Each side of a tilting foot rest has a 4 mm steel friction disc that must be joined rigidly to a 14 mm tube beside it, and the same joint holds the ankle's pivot screw; 2,000 a year. Measured outward from the disc's inner face, the disc with its 12 mm bore fills 0 to 4 mm and the tube, drilled 9 mm through both walls, lies from 7 to 21 mm, while the M6 screw comes in from the inner side by 6.6 mm and clamps a 9 mm sleeve flush with the disc's face. The joint passes 8 N m of twist about the pivot's axis, and the disc's inner face must stay flat and clean for a rubber pad.

One turned S235 piece does all three jobs. An 11.9 mm seat fills the disc's bore and ends flush with its inner face, where the sleeve sits. A 16 mm collar, 3 mm thick, sets the gap to the tube, and the disc is welded to it from behind, so no bead lies on the friction face.

An 8.9 mm pin then passes through both walls of the tube. It ends 1 mm short of the far surface, which leaves a recess for the weld there.

The M6 hole is blind, 8.5 mm deep for 6.6 mm of screw, and just reaches into the pin. That ring, 8.9 mm outside and 6 mm inside, is the weakest section: 8,000 × 4.45 / 489 = 73 MPa in shear. A deeper thread would only weaken more of the pin. I tap it after welding.

CAD program (FreeCAD, mm):

```python
"""Ankle hub. Z points outward, to the tube; z = 0 is the disc's outer face, so the brief's datum, the inner face, is at z = -4."""

import FreeCAD as App
import Part
from FreeCAD import Vector

CRADLE_Y = 125
TIBIA_D = 14
BOSS_SPIGOT = 9
DISC_T = 4
FRICTION_T = 1
DISC_BORE, HUB_COLLAR, HUB_PIN_L, ANKLE_THREAD = 12, 16, 13, 8.5
STIRRUP_T = 3
CHEEK_Y = 107
DISC_Y = CHEEK_Y + STIRRUP_T + FRICTION_T


def turned(*profile):
    """A solid of revolution about Z from (radius, z) corners."""
    points = [Vector(r, 0, z) for r, z in profile]
    section = Part.Face(Part.makePolygon(points + points[:1]))
    return section.revolve(Vector(0, 0, 0), Vector(0, 0, 1), 360)


HUB_STEP = CRADLE_Y - TIBIA_D / 2 - DISC_Y - DISC_T
HUB_SEAT_R, HUB_PIN_R, HUB_END = DISC_BORE / 2 - 0.05, BOSS_SPIGOT / 2 - 0.05, HUB_STEP + HUB_PIN_L
ANKLE_HUB = [(0, -DISC_T), (HUB_SEAT_R - 0.3, -DISC_T), (HUB_SEAT_R, 0.3 - DISC_T), (HUB_SEAT_R, 0), (HUB_COLLAR / 2, 0), (HUB_COLLAR / 2, HUB_STEP), (HUB_PIN_R, HUB_STEP), (HUB_PIN_R, HUB_END - 1), (HUB_PIN_R - 1, HUB_END), (0, HUB_END)]

blank = turned(*ANKLE_HUB)
hub = blank.cut(Part.makeCylinder(3, ANKLE_THREAD, Vector(0, 0, -DISC_T)))

result = hub
Part.show(result)
```
